- This rod keeps a palletizing robot's wrist level, by tying it to a plate at the elbow. Its pivots must be as far apart as the forearm's: 1,240 mm.
- Datum: the rod's mid-plane, at the wrist-end pivot.
- Wrist end: a fixed pin with two 40 x 68 x 19 mm tapered bearings. The wrist's face is 36 mm from the mid-plane.
- Elbow end: the plate's corner is 54 mm wide and holds two bearings. A pin with 38 mm lands passes through it. The pin's 68 mm head is held to the rod, on the side away from the wrist, by four M5 screws on a 54 mm circle. The plate's corner has a 40 mm radius round the pin. From there its lower edge falls toward the elbow at 37° below level, and from about 150 mm out at 51°.
- Relative to the plate, the rod swings from 20° above level to 110° below, plus about 5° into the buffers.
- Load: about 4 kN, pull or push.
- Dusty air. 200 a year.

The load is small and the length fixed, so stiffness and bearing room shape this rod. It is sand cast in ductile iron, with both pivot bores machined to hold the 1,240 mm.

The shank is an I-section, 68 mm high and 44 mm wide with a 12 mm web. Counting only 12 mm of each flange, I = 170,000 mm⁴ sideways. With E = 170 GPa it buckles at about 185 kN, far above 4 kN.

The wrist end is an eye 66 mm wide, which holds the paired bearings, a seal and a screwed cap. It leaves 3 mm to the wrist.

The other end is a fork with a 58 mm gap and 18 mm cheeks, so the plate's corner has 2 mm each side. The fork's root is cut a second time, turned by 55°. Without that slant the plate would strike it near the end of the swing.

The model, in CadQuery:

```python
"""Upper rod."""

import math
import cadquery as cq

FOREARM = 1240
DRAFT, LEAD_IN = 1.5, 1
CORD_NEST = 2.7
CUP_GRIP = 0.025
PITCH = {5: 0.8, 6: 1}
EYE_R = 52
EYE_WIDE = 66
EYE_LIP = 9
EYE_BEARING, EYE_SEAL = (40, 68, 19), (48, 62, 7)  # 32008
SEAL_LIP, SEAL_LIP_BORE = 1.5, 57  # the shoulder that an eye's seal is pressed onto
CUP_WIDE = {30: 13, 40: 14.5, 60: 17.5}  # by bore
CUP_SHORT, CAGE_ROOM = EYE_BEARING[2] - CUP_WIDE[EYE_BEARING[0]], 65  # how far the cone stands out of its cup, and the bore that clears its cage
CAP_BOLTS = (82, 6, 30)
FORK_SEAL = (38, 62, 7)
FORK_IN = 29
FORK_OUT = 47
FORK_HEAD = 68
FORK_BOLTS = (54, 4, 15)


def radial(centre, length, angle):
    return centre[0] + length * math.cos(math.radians(angle)), centre[1] + length * math.sin(math.radians(angle))


def circle_of(bolts, centre=(0, 0)):
    across, count, first = bolts
    return [radial(centre, across / 2, first + 360 * k / count) for k in range(count)]


def around(x, y, r):
    """A node of an outline that wraps a boss."""
    return x, y, 0, r


def outline(plane, *nodes):
    """A closed wire of lines and arcs, anticlockwise through corners (x, y, radius) and bosses (see around)."""
    nodes = [(*n, 0, 0)[:4] for n in nodes]
    runs = []
    for a, b in zip(nodes, nodes[1:] + nodes[:1]):
        heading = math.atan2(b[1] - a[1], b[0] - a[0]) - math.asin((b[3] - a[3]) / math.dist(a[:2], b[:2]))
        way = cq.Vector(math.cos(heading), math.sin(heading), 0)
        out = cq.Vector(way.y, -way.x, 0)
        runs.append([cq.Vector(a[0], a[1], 0) + out * a[3], cq.Vector(b[0], b[1], 0) + out * b[3], way])
    for node, before, after in zip(nodes, runs[-1:] + runs, runs):
        back = node[2] * math.tan(before[2].getAngle(after[2]) / 2) if node[2] else 0
        before[1], after[0] = before[1] - before[2] * back, after[0] + after[2] * back
    start, end, _ = runs[0]
    wire = cq.Workplane(plane).moveTo(start.x, start.y).lineTo(end.x, end.y)
    for node, (low, high, _) in zip(nodes[1:], runs[1:]):
        if node[2] or node[3]:
            wire = wire.tangentArcPoint((low.x, low.y), relative=False)
        wire = wire.lineTo(high.x, high.y)
    if nodes[0][2] or nodes[0][3]:
        wire = wire.tangentArcPoint((start.x, start.y), relative=False)
    return wire.close()


def turned(*profile):
    """A solid about Z from (diameter, z)."""
    return cq.Workplane("XZ").polyline([(d / 2, z) for d, z in profile]).close().revolve(360, (0, 0, 0), (0, 1, 0))


def rod(d, low, high):
    return cq.Workplane("XY", origin=(0, 0, low)).circle(d / 2).extrude(high - low)


def boss(d, half):
    """A round pad with draft away from the parting."""
    end = d - 2 * half * math.tan(math.radians(DRAFT))
    return turned((0, -half), (end, -half), (d, 0), (end, half), (0, half))


def bore(d, mouth, floor, lead=LEAD_IN):
    """The room of a machined seat, with a lead-in at its mouth."""
    return turned((0, mouth), (d + 2 * lead, mouth), (d, mouth - lead), (d, floor), (0, floor))


def tapped(size, spots, mouth, end):
    """The rooms of blind tapped holes: the thread, three pitches of tap drill beyond it, and the drill's point."""
    core = size - PITCH[size]
    floor = end - 3 * PITCH[size]
    hole = turned((0, mouth), (size, mouth), (size, end), (core, end), (core, floor), (0, floor - 0.18 * core)).val()
    return cq.Workplane("XY").pushPoints(spots).eachpoint(lambda loc: hole.moved(loc))


def cut_eye(link):
    """The seats of a capped pivot: lip seal, bearing cups and the cap's screws."""
    inner, outer = -EYE_WIDE / 2, EYE_WIDE / 2
    lip = inner + EYE_LIP
    return (
        link.cut(bore(EYE_BEARING[1] - CUP_GRIP, outer, lip + CUP_SHORT, CORD_NEST))
        .cut(rod(CAGE_ROOM, lip, outer))
        .cut(bore(EYE_SEAL[1], lip, inner + SEAL_LIP))
        .cut(rod(SEAL_LIP_BORE, inner - 2, outer))
        .cut(tapped(6, circle_of(CAP_BOLTS), outer, outer - 14))
    )


def cut_fork(link):
    return link.cut(bore(FORK_SEAL[0], FORK_OUT, -FORK_OUT).translate((FOREARM, 0, 0))).cut(
        tapped(5, circle_of(FORK_BOLTS, (FOREARM, 0)), FORK_OUT, FORK_OUT - 11)
    )


def cut_webs(link, start, end, half, ramp):
    """The recess in each side of a levelling rod."""
    wide = 2 * (half + 3)
    recess = (
        cq.Workplane("XY", origin=((start + end) / 2, 0, -48))
        .slot2D(end - start + wide, wide)
        .extrude(42, taper=7)
        .faces(">Z")
        .edges()
        .fillet(12)
        .cut(ramp)
    )
    return link.cut(recess).cut(recess.mirror("XY"))


FORK_RELIEF = 55  # the slant of the fork's root, which clears the plate until the buffers have stopped the swing


def upper_rod_casting():
    girth = [(-80, 22, 0), (FOREARM - 260, 22, 300), (FOREARM - 135, FORK_OUT - 2, 200), (FOREARM + 80, FORK_OUT - 2, 0)]
    skin = outline("XZ", *[(x, -z, r) for x, z, r in girth], *girth[::-1]).extrude(100, both=True)
    link = (
        outline(
            "XY",
            around(0, 0, EYE_R - 2),
            (95, -34, 200),
            (FOREARM - 90, -34, 200),
            around(FOREARM, 0, 38),
            (FOREARM - 90, 34, 200),
            (95, 34, 200),
        )
        .extrude(FORK_OUT - 1, taper=DRAFT)
        .intersect(skin)
        .edges()
        .filter(lambda e: e.BoundingBox().zmin > 1)  # the upper rim
        .fillet(7)
    )
    link = link.union(link.mirror("XY"))

    ramp = outline("XZ", (FOREARM - 300, 0), (FOREARM - 135, -39, 100), (FOREARM, -39), (FOREARM, 0)).extrude(50, both=True)
    link = cut_webs(link, 112, FOREARM - 96, 21, ramp)

    # the eye, with a cast fillet where it meets the rod
    link = (
        link.union(boss(2 * EYE_R, EYE_WIDE / 2))
        .edges(cq.selectors.BoxSelector((20, -50, -24), (54, 50, 24), boundingbox=True))
        .fillet(8)
    )

    link = link.union(boss(FORK_HEAD + 4, FORK_OUT).translate((FOREARM, 0, 0)))
    gap = cq.Workplane("XY").box(152, 300, 2 * FORK_IN).edges("|Y and <X").fillet(8).translate((14, -10, 0))
    for turn in (0, -FORK_RELIEF):
        link = link.cut(gap.rotate((0, 0, 0), (0, 0, 1), turn).translate((FOREARM, 0, 0)))
    return link


def make_upper_rod():
    return cut_fork(cut_eye(upper_rod_casting()))


result = make_upper_rod()
```
